To mop along walls, a robot swings one mop out by 58°. This piece takes the motor's push to the mop's gear case, but lets a wall push the mop home again.

Heights count up from the case's top. Angles are seen from below, with the mop at 180°.
- It turns on the case's sleeve, 28.0 mm across, 0–8.7 high. A bracket's 31.0 mm hole, at 6.7–8.7, guides it from outside.
- Pinion: 12 teeth, module 0.8, shift +0.3, 22.8 mm from the axis, 0.8–5.0 high. It meets this piece at 28.5° at home and at 86.5° when out. Ratio 3.75.
- The case's lug, 4.6 wide, reaches 16.3 mm out at 180°, 0–5 high. It must be stopped there, yet free to go to 238°.
- A tension spring, 3.4 to 9.9 N, pulls at 24 mm, 135°, height 6.2.

Torque 0.4 N m at most. Damp. 200,000 a year.

Ratio and centre distance give 45 teeth of module 0.8, shifted by −0.3 to suit the pinion. Only 88° of them are needed: the 58° of travel and 15° at each end.

The peak puts 0.4 / 0.018 = 22 N on a tooth. Over 4.2 mm, with a form factor of 0.38, that is 17 MPa, easy for acetal. Acetal also slides on the sleeve and in the bracket without grease and hardly swells in the damp.

The hub is a ring round the sleeve, stepped to 30.8 mm for the bracket's hole. A slot in its lower part takes the lug: one end is the stop, and the rest lets the mop be pushed back while the sector stays out. Above 5.1 mm the ring is closed, which keeps it round.

A short arm carries the spring's post. Its shoulder holds the hook at its height, and a screw in its top keeps the hook on. It moulds in two plain halves.

The part in CadQuery (millimetres):

```python
"""Swing sector. Its z points down, and the case's top lies at z = -2: a height h of the brief is at z = -2 - h.

MOP_BOX_Z, BRACKET_Z and YIELD_Z count up from the floor that the robot stands on; the case's top is 46.8 above it.
"""

import math
import cadquery as cq

SIDES = (1, -1)
WALL = 2
DRAFT = 0.6
SHUT_OFF = 3.5  # the lean of edges where the halves of a mould shut on each other
PLAY = 0.2  # between moulded pieces
SMALL = 2.2  # thread-forming screws
BOSS_R = {SMALL: 2.4}
PILOT_R = {SMALL: 0.9}
PRESSURE_ANGLE, SHIFT, BACKLASH = 20, 0.3, 0.08
COARSE = 0.8
SECTOR_TEETH = 45
JOURNAL_R = 14.1
MOP_SWING = 58
MOP_BOX_Z = 44.8
MOP_BOX_ANGLE = 48.5
SWING_MOTOR_ANGLE = 200
BRACKET_Z = 53.5
SECTOR_HUB_R = 15.4
YIELD_PEG_R = 24
YIELD_PEG_ANGLE = 135
YIELD_Z = 53
YIELD_SPRING_R = 3.1


def polar(r, angle, about=(0, 0)):
    return about[0] + r * math.cos(math.radians(angle)), about[1] + r * math.sin(math.radians(angle))


def teeth(module, count, shift):
    """Involute spur teeth, one of them on +x."""
    pressure, pitch = math.radians(PRESSURE_ANGLE), module * count / 2
    base, tip, root = pitch * math.cos(pressure), pitch + module * (shift + (0.9 if shift > 0 else 1)), pitch - module * (1.25 - shift)
    thick = module * (math.pi / 2 + 2 * shift * math.tan(pressure) - BACKLASH * (1 if shift > 0 else 2))
    involute = lambda a: math.tan(a) - a
    half = lambda r: math.degrees(thick / (2 * pitch) + involute(pressure) - involute(math.acos(min(base / r, 1))))
    low = base if base > root + 0.1 else root
    mid = (low + tip) / 2
    outline = cq.Workplane("XY", origin=(0, 0, SECTOR_Z[0])).moveTo(*polar(root, half(low) - 360 / count))
    for a in (360 * k / count for k in range(count)):
        outline = outline.lineTo(*polar(root, a - half(low)))
        if low > root:
            outline = outline.lineTo(*polar(low, a - half(low)))
        outline = (
            outline.threePointArc(polar(mid, a - half(mid)), polar(tip, a - half(tip)))
            .lineTo(*polar(tip, a + half(tip)))
            .threePointArc(polar(mid, a + half(mid)), polar(low, a + half(low)))
        )
        if low > root:
            outline = outline.lineTo(*polar(root, a + half(low)))
    return outline.close()


def cone(r, start, end, draft=DRAFT, at=(0, 0)):
    """A disc of radius r at height start, narrowing by the draft toward end."""
    height = abs(end - start)
    end_r = r - height * math.tan(math.radians(draft))
    return cq.Workplane(obj=cq.Solid.makeCone(r, end_r, height, cq.Vector(*at, start), cq.Vector(0, 0, end - start)))


YIELD_POST_TOP = YIELD_Z + YIELD_SPRING_R + 0.1
SECTOR_Z, LUG_HALF = (-WALL - 0.6, -WALL - 5), 2.3


def sector_keyway():
    """One end stops the lug; from there the mop can be pushed home while the sector stays out."""
    stop = LUG_HALF + 0.05
    return (
        cq.Workplane("XY", origin=(0, 0, -WALL))
        .polyline([(0, stop), (-20, stop), polar(24, 210), polar(20, 191 + MOP_SWING), (0, 0)])
        .close()
        .extrude(SECTOR_Z[1] - 0.1 + WALL, taper=SHUT_OFF)
    )


middle = -(SWING_MOTOR_ANGLE - MOP_SWING / 2 - MOP_BOX_ANGLE - 180)
wedge = (
    cq.Workplane("XY", origin=(0, 0, SECTOR_Z[0]))
    .polyline([(0, 0), polar(40, middle - 44), polar(40, middle + 44)])
    .close()
    .extrude(SECTOR_Z[1] - SECTOR_Z[0])
)
sector = teeth(COARSE, SECTOR_TEETH, -SHIFT).extrude(SECTOR_Z[1] - SECTOR_Z[0]).intersect(wedge)

hub_step = MOP_BOX_Z - BRACKET_Z + PLAY
sector = sector.union(cone(SECTOR_HUB_R + 1.1, -WALL, hub_step, 0.5))
sector = sector.union(cq.Workplane("XY", origin=(0, 0, hub_step)).circle(SECTOR_HUB_R).extrude(-WALL))

# A hook of the yield spring lies on the post's shoulder, under a screw's head.
peg = polar(YIELD_PEG_R, YIELD_PEG_ANGLE)
shoulder = MOP_BOX_Z - YIELD_Z + YIELD_SPRING_R + 0.1
post_end = MOP_BOX_Z - YIELD_POST_TOP
lean = math.degrees(math.acos((9 - YIELD_SPRING_R) / YIELD_PEG_R))
arm = (
    cq.Workplane("XY", origin=(0, 0, SECTOR_Z[0]))
    .moveTo(*polar(9, YIELD_PEG_ANGLE - lean))
    .lineTo(*polar(YIELD_SPRING_R, YIELD_PEG_ANGLE - lean, peg))
    .threePointArc(polar(YIELD_SPRING_R, YIELD_PEG_ANGLE, peg), polar(YIELD_SPRING_R, YIELD_PEG_ANGLE + lean, peg))
    .lineTo(*polar(9, YIELD_PEG_ANGLE + lean))
    .close()
    .extrude(shoulder - SECTOR_Z[0])
)
sector = sector.union(arm).union(cone(BOSS_R[SMALL], shoulder, post_end, at=peg))
sector = sector.cut(cone(PILOT_R[SMALL], post_end, SECTOR_Z[0] - 1, at=peg))

sector = sector.cut(cone(JOURNAL_R + 0.02, -WALL, -11, 0.5))
sector = sector.cut(sector_keyway())

result = sector
```
